A pair of these beams carries the drive and the control box of an aerator raft, so 100 are made a year. Each runs between two 40 mm round aluminium cross tubes, with axes 1,480 mm apart, and is fixed to both for good. Its flat top lies 20 mm above those axes. M8 bolts pass down through it at 95 mm either side of the middle for the drive, and at 410 and 650 mm aft of the middle for the box. One beam bears 200 N from the drive and 20 N from the box. Rain runs over it all year.

I choose 6061 box section, 40 x 30 x 2.5 mm, set on edge: it gives the flat top and is stiffest in the direction of the load. The bending is about 100 N x 0.645 m plus a little from the box, 67 N m in all. At the drive's bolt holes, where the section is weakest, that makes some 35 MPa.

The ends are coped to 20.1 mm radius to sit round the tubes for welding, and the tips stop 8 mm short of the tubes' axes.

A tight bolt would crush the hollow section. So each hole is 9 mm in the lower wall but 16.5 mm in the upper, to let in a sleeve that stands on the lower wall and takes the clamping force. The welds shut both ends, so a 6 mm drain underneath, 45 mm from each tube's axis, lets seepage out.

CAD program (CadQuery, mm):

```python
"""Bridge beam."""

import cadquery as cq

POST_Y = 740
CLEAR = {3: 3.4, 4: 4.5, 5: 5.5, 6: 6.6, 8: 9, 10: 11, 12: 13.5}  # clearance holes, ISO 273 medium
DRAIN_D = 6
BAR_W, BAR_H, BAR_WALL, BAR_R = 40, 30, 2.5, 4  # box section, set on edge: BAR_W is its height
SLEEVE_HOLE = 16.5
BEAM_DRAIN_Y = POST_Y - 45  # the welds shut both ends of a beam, so what seeps in round its sleeves leaves underneath
COPE_TIP, COPE_R = 8, 20.1  # the beam's tips stop short of the tube's axis
DECK_BOLT_Y = 95
BOX_Y = 530
BASE_BOLT_Y = 120


def box_section(length, w, h, wall=BAR_WALL, r=BAR_R):
    outer = cq.Workplane("XY").box(w, length, h).edges("|Y").fillet(r)
    inner = cq.Workplane("XY").box(w - 2 * wall, length, h - 2 * wall).edges("|Y").fillet(r - wall)
    return outer.cut(inner)


BEAM_HOLES = [(0, y) for y in (-DECK_BOLT_Y, DECK_BOLT_Y, BOX_Y - BASE_BOLT_Y, BOX_Y + BASE_BOLT_Y)]
BEAM_DRAINS = [(0, end * BEAM_DRAIN_Y) for end in (-1, 1)]

copes = (
    cq.Workplane("YZ")
    .pushPoints([(-POST_Y, 0), (POST_Y, 0)])
    .circle(COPE_R)
    .extrude(BAR_H, both=True)
)
bolt_holes = cq.Workplane("XY").pushPoints(BEAM_HOLES).circle(CLEAR[8] / 2).extrude(-BAR_W)
sleeve_holes = cq.Workplane("XY").pushPoints(BEAM_HOLES).circle(SLEEVE_HOLE / 2).extrude(BAR_W)
drains = cq.Workplane("XY").pushPoints(BEAM_DRAINS).circle(DRAIN_D / 2).extrude(-BAR_W / 2)

beam = (
    box_section(2 * (POST_Y - COPE_TIP), BAR_H, BAR_W)
    .cut(copes)  # coped to the bridge tubes
    .cut(bolt_holes)
    .cut(sleeve_holes)
    .cut(drains)
)

result = beam
```
